Spinning at 1,200 rpm, clockwise seen from the front, this piece draws a television picture of 24 lines, left to right from the top down, once a turn. The picture's middle lies 103 mm above the axis, and it must be about square and at least 23 mm high; a lamp behind lights a 38 mm square there, and its bulb, which reaches 143 mm above the axis, must not show from the front. A 15.96 mm spigot and a 34 mm flange with three M3 screws on a 12 mm radius carry it, inside walls 162.5 mm from the axis. The motor gives 12 mN m and must reach speed within a minute. Cooling air has to pass through to the motor in front, and the fitter needs a hold while fixing it; 300 a year.

Each line needs one hole, so 24 holes stand 15 degrees apart. Each is 1.1 mm across and 1.1 mm further in than the last, so the lines touch without overlapping. The picture is 26.4 mm high and, at 103 mm radius, 27 mm wide.

The sheet is 0.8 mm aluminium, 305 mm across. That hides the bulb and leaves 10 mm to the walls. It weighs about 150 g and, drag apart, reaches speed in 19 s. Steel would take 55 s, and drag would carry it past the minute.

Six 25 mm ports on a 45 mm radius pass the air and give the fingers a hold. They end well inside the spiral. The spiral, the 16 mm bore and the rim are cut from one zero, because an error between bore and spiral would shift the lines. Black anodising stops reflections and adds almost nothing to the hole edges.

The part in OpenSCAD (millimetres):

```openscad
// Scanning disc, drawn as seen from behind: the axis is Z, the front face lies at Z = 0 and +Z points to the back, toward the lamp.

$fn = 96;

WINDOW_Z = 103;
CLEAR_M3 = 3.4;
LINES = 24;
HOLE_D = 1.1;
PICTURE_H = LINES * HOLE_D;
SPIRAL = [for (i = [0 : LINES - 1]) [WINDOW_Z + (PICTURE_H - HOLE_D) / 2 - i * HOLE_D, 90 - i * 360 / LINES]];
DISC_D = 305;
DISC_T = 0.8;
DISC_PORT_D = 25;
DISC_PORTS = [for (i = [0 : 5]) [45, 60 * i]];  // radius, angle: finger holds, which also pass cooling air to the motor
SPIGOT_D = 16;
HUB_SCREWS = 3;
HUB_SCREW_R = 12;

module polar(r, angle) {
    rotate(angle) translate([r, 0]) children();
}

module disc() {
    linear_extrude(DISC_T)
        difference() {
            circle(d = DISC_D, $fn = 360);
            circle(d = SPIGOT_D);
            for (i = [0 : HUB_SCREWS - 1])
                polar(HUB_SCREW_R, 90 + i * 360 / HUB_SCREWS) circle(d = CLEAR_M3);
            for (p = SPIRAL)
                polar(p[0], p[1]) circle(d = HOLE_D);
            for (p = DISC_PORTS)
                polar(p[0], p[1]) circle(d = DISC_PORT_D);
        }
}

disc();
```
